This is the base plate of a small indoor robot with two driven wheels; one is needed a year. Positions are x forward and y left, from the middle of the axle, which lies 6 mm above the plate's top.

- Four posts stand on it at (±50, ±50), each held by an M3 screw from below.
- Two 42 mm square motors lie along y, out to y = ±37, and rise through the plate from below. Their brackets, 65 mm wide, rise through it too, between y = ±34.7 and ±39.3, and take M3 screws from below at (±28, ±27).
- The right motor's leads leave forward at y = -7.5.
- The 62 mm wheels run at 44 to 50 mm from the centre line. They slide out to 65.5 mm, then drop away.
- A caster takes M3 screws from below at (-52, 0) and (-44, 0). The plate covers its 9 mm bearing at (-63, 0) but clears a 7 mm clip.
- A bumper takes M3 screws from below at (72, ±14) and bears on a straight front edge at x = 80.
- No corner may lie over 100 mm from the centre.
- The two posts at either end may press down with 100 N together.

Everything here is an outline or a hole, so I laser-cut the plate from 4 mm acrylic. That thickness takes a 4 mm long M3 insert. Eight 4 mm holes receive inserts, so the screws from below can come out often without wearing the plastic.

The front edge at x = 80 suggests a 160 mm square. Its corners would reach 113 mm, so I cut 40 mm off each and they reach 89 mm.

One window serves both drives. It is 44 mm wide for the motors and widens to 68 mm at the wheels, 3 mm clear on each side. It ends at y = ±67, which leaves a 13 mm rim. A 12 mm notch lets the right motor's leads pass as the drive goes in. Inner corners have a 2 mm radius.

The 7.6 mm caster hole clears the clip and still covers the bearing's outer ring.

At the bracket screws, the tongue between the wheel slots has 48 mm of width left after notch and inserts. The two posts at one end, 22 mm further out, give 100 x 22 / (48 x 4² / 6) = 17 MPa, which acrylic bears.

The model, in build123d:

```python
"""Lower deck, the robot's base plate. Its underside is z = 0, 10 mm below the axle."""

from build123d import *

M3_CLEAR = 3.4
INSERT_D = 4
DECK, DECK_CORNER, DECK_T = 160, 40, 4
POST_PITCH = 100
POSTS = [(sx * POST_PITCH / 2, sy * POST_PITCH / 2) for sx in (-1, 1) for sy in (-1, 1)]
WINDOW_R = 2
MOTOR_WINDOW = 44
WHEEL_SLOT = 68
WHEEL_SLOT_IN = 34
WHEEL_SLOT_OUT = 67  # the wheel slides out to 65.5, then drops through the slot
RIGHT_LEAD_HOLE = (31, -7.5, 18)
MOTOR_NOTCH_X, MOTOR_NOTCH_W = 36, 12  # the right motor's leads pass it as the drive goes in
MOTOR_FACE_Y = 37
FOOT_HOLE_X = 28
FOOT_HOLE_IN = 10
FOOT_SCREWS = [(sx * FOOT_HOLE_X, sy * (MOTOR_FACE_Y - FOOT_HOLE_IN)) for sy in (-1, 1) for sx in (-1, 1)]
SWIVEL_X = -63
MOUNT_SCREWS = [(SWIVEL_X + x, 0) for x in (11, 19)]
MOUNT_BORE = 7.6
ANGLE_FOOT_HOLE = 10
ANGLE_HOLES = 28
BOARD_T = 1.6
BUMPER_BOARD_X = DECK / 2 + 0.4
BUMPER_BOARD_FRONT = BUMPER_BOARD_X + BOARD_T
ANGLE_SCREWS = [(BUMPER_BOARD_FRONT - ANGLE_FOOT_HOLE, s * ANGLE_HOLES / 2) for s in (-1, 1)]
INSERTS = FOOT_SCREWS + ANGLE_SCREWS + MOUNT_SCREWS


def cut_square(side, corner):
    with BuildSketch() as square:
        Rectangle(side, side)
        chamfer(square.vertices(), corner)
    return square.sketch


with BuildPart() as deck:
    extrude(cut_square(DECK, DECK_CORNER), DECK_T)
    with BuildSketch() as window:
        Rectangle(MOTOR_WINDOW, 2 * WHEEL_SLOT_OUT)
        with GridLocations(0, WHEEL_SLOT_IN + WHEEL_SLOT_OUT, 1, 2):
            Rectangle(WHEEL_SLOT, WHEEL_SLOT_OUT - WHEEL_SLOT_IN)
        with Locations((0, RIGHT_LEAD_HOLE[1])):
            Rectangle(MOTOR_NOTCH_X, MOTOR_NOTCH_W, align=(Align.MIN, Align.CENTER))
        fillet(window.vertices(), WINDOW_R)
        with Locations(*POSTS):
            Circle(M3_CLEAR / 2)
        with Locations((SWIVEL_X, 0)):
            Circle(MOUNT_BORE / 2)
    extrude(amount=DECK_T, mode=Mode.SUBTRACT)
    with Locations(*INSERTS):
        Hole(INSERT_D / 2)

result = deck.part
```
